- Bearing for a quarter-turn catch in a drone's thin hatch; it also stops the lever at both ends of its turn.
- Datum: the glue line on the hatch's outer face, z = 0 on the catch's axis. The hatch is 1.2 mm of plastic.
- The lever's moulded stem is 7.0 mm across at z = 3.05 and narrows downward by 0.6° a side. Its hub, 11 mm across, begins at z = 3.05.
- A rubber ring, 7 mm bore and 2 mm cord, lies round the stem under the hub, squeezed to 1.55 mm. It seals and brakes the stem.
- A 2.8 mm lug under the lever, 7 mm from the axis, reaches down to z = 0.5. It must stop at both ends of a 90° turn.
- A cam on the stem's lower end, its top near z = -18, pulls sideways and down.
- Turned by finger, about 0.2 N m; outdoors. 600 a year.

A 1.2 mm plastic skin can't guide a stem whose cam is loaded 18 mm below it. The bush therefore runs the whole way down to the cam, as a 10 mm barrel. A flange of 15 × 1.5 mm lies on the skin, carries the downward pull and gives area for glue.

The stem is tapered, so a straight bore would be loose at the bottom. I step it: 7.2 mm for most of the length and 6.9 mm over the last 4 mm. Play stays at about a quarter to a third of a millimetre at both ends.

The stops are the ends of a 90° track milled in the flange, 3 mm wide and 1.2 mm deep. It begins 5.5 mm from the axis, just where the rubber ring ends, so the ring keeps a whole face to seal on. On the outside the track is open through the flange's rim. At 0.2 N m the lug meets its stop with about 29 N.

6061-T6, turned from bar and anodised, suits wear and weather.

The model, in build123d:

```python
"""Catch bush. The lever's track is milled in its flange, from +x round to +y."""

import math
from functools import cache
from build123d import *

BOND, THIN_BOND = 0.2, 0.15  # glue lines
SKIN = 1.1
SEAM = [(-211, 0), (-209, 20), (-203, 42), (-195, 63), (-185, 83), (-171, 99), (-150, 108), (-115, 114), (-76, 118),
        (-30, 120), (15, 121), (72, 121), (130, 118), (180, 111), (214, 99), (236, 78), (247, 42), (249, 0)]
RIM_Z = 76.4
CROWN_R = 420
CROWN = [(-240, 71), (-176, 93), (-112, 110), (-48, 122), (16, 130), (80, 133), (144, 128), (208, 107), (272, 67)]  # x, z
CATCH_AT, CATCH_LEDGE = (217, 70), 4  # pivot; from there to the straight edge that the cam takes
KEEPER_T = 1
CATCH_TURN = 90
CATCH_LUG_R = 7
CATCH_TRACK_W = 3
CATCH_TRACK_DEEP = 1.2
KEEPER_Z = RIM_Z - SKIN - BOND / 2 - KEEPER_T
BUSH_D, BUSH_FLANGE_D, BUSH_FLANGE_T = 10, 15, 1.5
BUSH_BORE, BUSH_LAND_D, BUSH_LAND_L = 7.2, 6.9, 4  # stepped to the stem's draft
LEAD_IN = 0.4


def turned(points):
    """A piece of revolution about z from its half section, (diameter, z)."""
    with BuildPart() as piece:
        with BuildSketch(Plane.XZ):
            Polygon(*[(d / 2, z) for d, z in points], align=None)
        revolve(axis=Axis.Z)
    return piece.part


@cache
def crown(wall=0):
    """All that lies under the hatch's top: one arc, swept along the back."""
    half = SEAM[10][1] + 15
    drop = CROWN_R - math.sqrt(CROWN_R**2 - half**2)
    sections = []
    for x, z in CROWN:
        left, top, right = (x, -half, z - wall - drop), (x, 0, z - wall), (x, half, z - wall - drop)
        sections.append(Wire([Edge.make_three_point_arc(left, top, right), *Wire.make_polygon([right, (x, half, 0), (x, -half, 0), left], close=False).edges()]))
    return Solid.make_loft(sections)


@cache
def catch_plane(side=1):
    """On the glue line over the hatch's skin at a catch: z stands square to it, x points down its slope."""
    at, normal = max(crown().find_intersection_points(Axis((CATCH_AT[0], side * CATCH_AT[1], 0), (0, 0, 1))), key=lambda hit: hit[0].Z)
    return Plane(at + normal * THIN_BOND, normal * normal.Z - Vector(0, 0, 1), normal)


def ledge_plane(side=1):
    """Under the keeper at the straight edge which that catch takes; x points outward."""
    at, normal = catch_plane(side).origin, catch_plane(side).z_dir
    out = Vector(normal.X, normal.Y).normalized()
    return Plane(Vector(at.X, at.Y, KEEPER_Z) + out * CATCH_LEDGE, out, (0, 0, 1))


def cam_depth():
    return -catch_plane().to_local_coords(ledge_plane().origin).Z


def catch_bush_outside():
    c, end = LEAD_IN, round(BOND / 2 - cam_depth(), 1)
    return [(BUSH_D - 2 * c, end), (BUSH_D, end + c), (BUSH_D, 0), (BUSH_FLANGE_D, 0), (BUSH_FLANGE_D, BUSH_FLANGE_T - c), (BUSH_FLANGE_D - 2 * c, BUSH_FLANGE_T)]


outside = catch_bush_outside()
end = outside[0][1]
with BuildPart() as bush:
    add(turned([*outside, (BUSH_BORE, BUSH_FLANGE_T), (BUSH_BORE, end + BUSH_LAND_L), (BUSH_LAND_D, end + BUSH_LAND_L), (BUSH_LAND_D, end)]))
    with BuildSketch(Plane.XY.offset(BUSH_FLANGE_T)):
        SlotArc(CenterArc((0, 0), CATCH_LUG_R, 0, CATCH_TURN, mode=Mode.PRIVATE), CATCH_TRACK_W)
    extrude(amount=CATCH_TRACK_DEEP, dir=(0, 0, -1), mode=Mode.SUBTRACT)

result = bush.part
```
